This is the swinging finger of a powered prosthetic hook. It meets a mirrored, fixed finger on a flat gripping plane. Datum: the finger's root end, with x forward.

- The root is held in a socket of 8.03 mm bore for 19 mm, its axis 8 mm above the gripping plane. A 2 mm pin crosses it at x = 2.5.
- The tip ends at x = 82.5, 26.5 mm to one side.
- Both fingers have a 1 mm rubber lining on the gripping side, and the linings must touch at the tips.
- Between root and tip the pair should close round bottles and handles.
- The drive can press with 92 N at the tip before it slips.
- It should be light, and smooth to the touch.
- Yearly need: 20.

The socket sets an 8 mm round section, so the finger is bent from rod. The worst bending is where the rod leaves the socket: 92 N × 63.5 mm = 5.8 N m, over 50 mm³ = 116 MPa. Aluminium 6061-T6 bears that at a third of steel's weight, and polishes well.

From the root the rod sweeps 19 mm to one side, runs forward, and hooks back across to the tip. It also rises from the gripping plane on the way, which leaves a hollow for round things. At the tip its axis is 5 mm above the plane: 4 mm of rod and 1 mm of lining, so the linings meet.

No bend is tighter than 16 mm, two rod diameters. The outer fibres still stretch by a quarter there, so the rod is bent soft and hardened to T6 afterwards. Both ends are chamfered by 1 mm. The tip's outer side has a flat 1 mm deep and a 3 mm notch.

The part in FreeCAD (millimetres):

```python
"""Moving finger. The root's end is at x = 0 and forward is -x, so the brief's x is negative here; z = 0 is the gripping plane."""

import math
import FreeCAD as App
import Part
from FreeCAD import Vector

YOKE_WEB = 5
FINGER_D = 8
FINGER_PATH = [(0, 0, 8, 0), (-28, 0, 8, 16), (-50, 20, 12.5, 30), (-93, 17, 7.5, 24), (-95.5, -18, 5, 17), (-82.5, -26.5, 5, 0)]
FINGER_TIP_CHAMFER, TIP_FLAT, TIP_NOTCH = 1, 1, (7.5, 3, 3.2)  # on the moving finger: the flat's depth; the notch's distance from the tip, width and depth
FINGER_PIN = (2, 16)


def run_along(corners, section):
    """The section carried along straights and bends without twist."""
    points = [Vector(*corner[:3]) for corner in corners]
    lengths, at = [], points[0]
    for k in range(1, len(points)):
        point, radius = points[k], corners[k][3]
        back = (points[k - 1] - point).normalize()
        start = point
        if radius:
            on = (points[k + 1] - point).normalize()
            half = back.getAngle(on) / 2
            leg = radius / math.tan(half)
            start = point + back * leg
        lengths.append(section.extrude(start - at))
        section = section.translated(start - at)
        at = start
        if radius:
            centre = point + (back + on).normalize() * (radius / math.sin(half))
            axis, angle = on.cross(back).normalize(), 180 - math.degrees(2 * half)
            lengths.append(section.revolve(centre, axis, angle))
            section = section.rotated(centre, axis, angle)
            at = point + on * leg
    return lengths[0].multiFuse(lengths[1:], 1e-4)


def metal_finger():
    root, tip = Vector(*FINGER_PATH[0][:3]), Vector(*FINGER_PATH[-1][:3])
    section = Part.Face(Part.Wire(Part.makeCircle(FINGER_D / 2, root, Vector(-1, 0, 0))))
    finger = run_along(FINGER_PATH, section)
    ends = [e for e in finger.Edges if min((e.CenterOfMass - root).Length, (e.CenterOfMass - tip).Length) < 0.01]
    finger = finger.makeChamfer(FINGER_TIP_CHAMFER, ends)
    pin = Part.makeCylinder(FINGER_PIN[0] / 2, 2 * FINGER_D, root + Vector(-YOKE_WEB / 2, FINGER_D, 0), Vector(0, -1, 0))
    return finger.cut(pin)


TIP_WAY = math.degrees(math.atan2(FINGER_PATH[-1][1] - FINGER_PATH[-2][1], FINGER_PATH[-1][0] - FINGER_PATH[-2][0]))
ON_TIP = App.Placement(Vector(FINGER_PATH[-1][0], FINGER_PATH[-1][1], 0), App.Rotation(Vector(0, 0, 1), TIP_WAY))
TIP_TOP = FINGER_PATH[-1][2] + FINGER_D / 2

rod, (back, width, depth) = metal_finger(), TIP_NOTCH

flat = Part.makeBox(back + FINGER_D, 2 * FINGER_D, TIP_FLAT + 1, Vector(-back, -FINGER_D, TIP_TOP - TIP_FLAT))

z = TIP_TOP - depth
a = Vector(-back + width / 2, -FINGER_D, z)
b = Vector(-back + width / 2, -width / 2, z)
c = Vector(-back - width / 2, -width / 2, z)
d = Vector(-back - width / 2, -FINGER_D, z)
notch = Part.Face(Part.Wire([
    Part.LineSegment(a, b).toShape(),
    Part.Arc(b, Vector(-back, 0, z), c).toShape(),
    Part.LineSegment(c, d).toShape(),
    Part.LineSegment(d, a).toShape(),
])).extrude(Vector(0, 0, depth + 1))

finger = rod.cut(flat.transformed(ON_TIP.toMatrix()))
finger = finger.cut(notch.transformed(ON_TIP.toMatrix()))

result = finger.removeSplitter()
Part.show(result)
```
